An air-floated lab table is levelled by valves that feel the height of its top. This part carries the top's movement to a valve's plunger, reduced to about a fifth. The datum is the pivot axis, which is level.
- Pivot: a 4.92 mm pin through two fixed ears, 26 mm apart inside.
- Plunger: a rounded 6 mm button, 28 mm along and 11 mm below the axis. It pushes up and moves 2.5 mm up and 1.5 mm down from there.
- Height screw: upright, M5, 135 mm along, in a bought press nut with a 6.4 mm shank and 8.7 mm body. A 20 mm knurled nut locks it from below.
- Load: about 5 N down at the screw, so 5 x 135 / 28 = 24 N up at the plunger. The part may give 0.1 mm at the screw.
- Room: a fixed shelf 17 mm below the axis reaches 47 mm along. The table top comes down to 29 mm above the axis.
- Dry rooms, 10 to 40 °C.
- 450 a year.

The pivot lies 11 mm above the face that the plunger touches, so the lever is a channel: a flat web for plunger and screw, with a side on each edge to carry the pin. It is laser cut from 2 mm DC01 and bent at 2 mm inside radius, then powder coated. At 450 a year that needs no special tool.

The sides also give stiffness. A flat strip 25 x 2 mm would bend by 5 x 107³ / (3 x 210,000 x 16.7) = 0.6 mm between plunger and screw. With sides 17 mm high the bending there is under 0.01 mm.

The channel is 25 mm wide outside, which leaves 0.5 mm to each ear before coating. The 5 mm pivot holes are 7 mm from the end. They and the press nut's hole are plugged while the lever is coated: a coat of only 0.06 mm would leave 5 - 2 x 0.06 = 4.88 mm for the 4.92 mm pin, and the nut's shank has no room for one either.

The web has one 6.4 mm hole for the press nut, 135 mm from the pivot, and runs on 12 mm past it. The flat between the bends is 17 mm wide, enough for the nut's 8.7 mm body.

The part in build123d (millimetres):

```python
"""Lever."""

from build123d import *

LEVER_T, LEVER_R, LEVER_W, LEVER_H, LEVER_TAIL, LEVER_NOSE = 2, 2, 25, 17, 7, 12
PIVOT_HOLE = 5
LEVER_DROP = 11
ARM = 135
CLINCH_HOLE = 6.4


def bent_section(t, r, *outside):
    """Sheet of thickness t along a line of outside corners; the metal lies to its left."""
    with BuildLine() as line:
        FilletPolyline(*outside, radius=r + t)
        offset(amount=t, side=Side.LEFT)
    return Face(Wire(line.edges()))


y, top = LEVER_W / 2, LEVER_H - LEVER_DROP
with BuildPart() as lever:
    with BuildSketch(Plane.YZ.offset(-LEVER_TAIL)):
        add(bent_section(LEVER_T, LEVER_R, (-y, top), (-y, -LEVER_DROP), (y, -LEVER_DROP), (y, top)))
    extrude(amount=LEVER_TAIL + ARM + LEVER_NOSE)
    with Locations(Plane.XZ):
        Hole(PIVOT_HOLE / 2)
    with Locations((ARM, 0)):
        Hole(CLINCH_HOLE / 2)

result = lever.part
```
